Job: hold the far end of a rubber ring that straightens a finger's last joint. The part is sewn on top of the glove's fingertip.

Lengths run from the end joint's axis toward the tip. The cloth is 21 mm wide and 17 mm high with 7.5 mm corners up to 11 mm; from there it is one layer thinner, 19 by 15 mm. The fingertip ends at 25 mm. Another saddle stops just short of the joint on the other side, and the two may almost touch when the finger is straight.

The ring has 2.5 mm cord, 2.2 mm thick when stretched, and comes over the joint along the middle of the finger. It pulls up to 10 N. The joint bends by 70 degrees; the ring must neither slip sideways nor rub on an edge. The wearer's helper changes rings by hand. We need 150 a year and can't pay for a mould.

Nothing but cloth lies over this joint, so the ring can run low. The saddle's own front end guides it: a nose rounded to 2.5 mm, between two cheeks that stand 3.2 mm over the deck and 11.1 mm apart.

The ring hooks over a 6.5 mm post, 13 mm past the joint. Its 9.5 mm head leaves 2.6 mm below it for the 2.2 mm cord, so a ring can be stretched on and off by hand. The post is bored through at 4.4 mm, which leaves a wall of about 1 mm. As the ring pulls only 1.3 mm above the deck, the full section sees 13 / 21.3 = 0.6 MPa. The foot sees more: the deck's tail rounds off from 14.8 mm on, and leaves a slit of up to 0.46 mm under the post's far wall. The rest of the foot has a section modulus of 10.6 mm³, and 13 / 10.6 = 1.2 MPa is still little for PA12, which breaks at over 40 MPa.

At this number it is sintered in PA12, post upward, and tumbled smooth for the rubber. It is 18 mm wide and 17.1 mm long, or 17.55 mm with the post's head, which juts out past the tail. Its rails step down where the cloth gets thinner, so that it sits on both layers. Four stitch holes, at 8.5 and 15 mm, share the 10 N at 2.5 N each.

The part in CadQuery (millimetres):

```python
"""Tip saddle. The origin is on the end joint's axis, in the middle of the finger; the tip lies toward -x, and the post points to +z.
This one has no bend strip, pocket or bridge, and its tunnel stays empty."""

import cadquery as cq

KNIT = 1.0  # polyester-elastane power knit, which stretches to twice its length and keeps a heat-set shape
THIN = 0.5  # pockets, side gussets, silicone grip bands
SEAM = 0.2  # side seams are whipped edge to edge, with a bite of 3
LAP = 5  # cross seams are lapped, and sewn while the cloth lies open
STITCH_HOLE = 1.5  # where nylon is sewn to cloth
FINGER = (25, 21, 9.5)  # width, height, corner
LONG_POSTS = (-11, 14, 13)
END_SLEEVE = 11  # it reaches so far past the end joint
SADDLE_WIDTH, SADDLE_DECK, SADDLE_SHOULDER, SADDLE_DROP = 18, 2.8, 0.3, 3  # heights from the back of the stall
SADDLE_NOSE, SADDLE_GAP, SADDLE_TAIL = 2.5, 0.4, 4.5  # radius under the tensioner; between two saddles; past the last post
SADDLE_STITCH_Y = 7.2
TUNNEL = (13.8, 8, 1.4)  # for the strip's pocket: width at foot and roof, height
CHEEK = (4, 1.2, 3.2)  # length, thickness, height over the deck
POST, POST_HEAD, POST_HEAD_THICK, POST_CORE = 6.5, 9.5, 1.2, 4.4
TENSIONER_WIDTH = 2.1
TENSIONER_THICK = 2.2
TENSIONER_PLAY = 0.2
CHANNEL = POST + 2 * (TENSIONER_WIDTH + TENSIONER_PLAY)


def lapped(size, laps=1):
    """The section inside so many laps."""
    width, height, corner = size
    return width - 2 * laps * KNIT, height - 2 * laps * KNIT, corner - laps * KNIT


def rounded(width, height, corner):
    """A rectangle with round corners."""
    return cq.Sketch().rect(width, height).vertices().fillet(corner)


def both_sides(*corners):
    """The corners at +y, and their mirror images in reverse order."""
    return list(corners) + [(-y, z) for y, z in reversed(corners)]


size = lapped(FINGER, 2)
post = LONG_POSTS[2]
end = post + SADDLE_TAIL
stitches = (END_SLEEVE - LAP / 2, end - LAP / 2)
top, ends = size[1] / 2, (SADDLE_GAP / 2, end - SADDLE_GAP / 2)

# A deck on two rails that are sewn on fore and aft; lengths count from the joint toward the tip.
profile = (
    cq.Workplane("XZ", origin=(-sum(ends) / 2, 0, top + (SADDLE_DECK - SADDLE_DROP) / 2))
    .placeSketch(rounded(ends[1] - ends[0], SADDLE_DECK + SADDLE_DROP, SADDLE_NOSE))
    .extrude(SADDLE_WIDTH, both=True)
)
body = (
    cq.Workplane("YZ", origin=(-ends[1], 0, 0))
    .polyline(both_sides(
        (SADDLE_WIDTH / 2, top - SADDLE_DROP),
        (SADDLE_WIDTH / 2, top + SADDLE_SHOULDER),
        (CHANNEL / 2, top + SADDLE_DECK),
    ))
    .close()
    .extrude(ends[1] - ends[0])
    .intersect(profile)
)

# At the joint a round nose between two cheeks guides the tensioner, and meets the next saddle when the finger is straight.
cheek_height = SADDLE_DECK + CHEEK[2]
cheek = (
    cq.Workplane("XZ", origin=(-ends[0] - CHEEK[0] / 2, -CHANNEL / 2, top + cheek_height / 2))
    .placeSketch(rounded(CHEEK[0], cheek_height, 1))
    .extrude(CHEEK[1])
)
body = body.union(cheek).union(cheek.mirror("XZ"))

# From the step on, where a sleeve ends, the rails reach down to the cloth under it.
cloth = cq.Workplane("YZ").placeSketch(rounded(*lapped(size))).extrude(end, both=True)
tunnel = (
    cq.Workplane("YZ")
    .polyline(both_sides((TUNNEL[0] / 2, 0), (TUNNEL[0] / 2, top), (TUNNEL[1] / 2, top + TUNNEL[2])))
    .close()
    .extrude(end, both=True)
)
sleeve = cq.Workplane("YZ").placeSketch(rounded(*size)).extrude(-(END_SLEEVE + SEAM))
body = body.cut(cloth.union(tunnel)).cut(sleeve)

stitch_holes = (
    cq.Workplane("XY")
    .pushPoints([(-along, side * SADDLE_STITCH_Y) for along in stitches for side in (1, -1)])
    .circle(STITCH_HOLE / 2)
    .extrude(2 * top)
)
body = body.cut(stitch_holes)

head = top + SADDLE_DECK + TENSIONER_THICK + 2 * TENSIONER_PLAY
for z0, z1, across in ((top + SADDLE_DECK, head, POST), (head, head + POST_HEAD_THICK, POST_HEAD)):
    body = body.union(cq.Workplane("XY", origin=(-post, 0, z0)).circle(across / 2).extrude(z1 - z0))

result = (
    body.faces(">Z").edges().fillet(THIN)
    .faces(">Z").workplane(origin=(-post, 0, z1))
    .cskHole(POST_CORE, POST_CORE + 0.6, 90, depth=z1 - top)
)
```
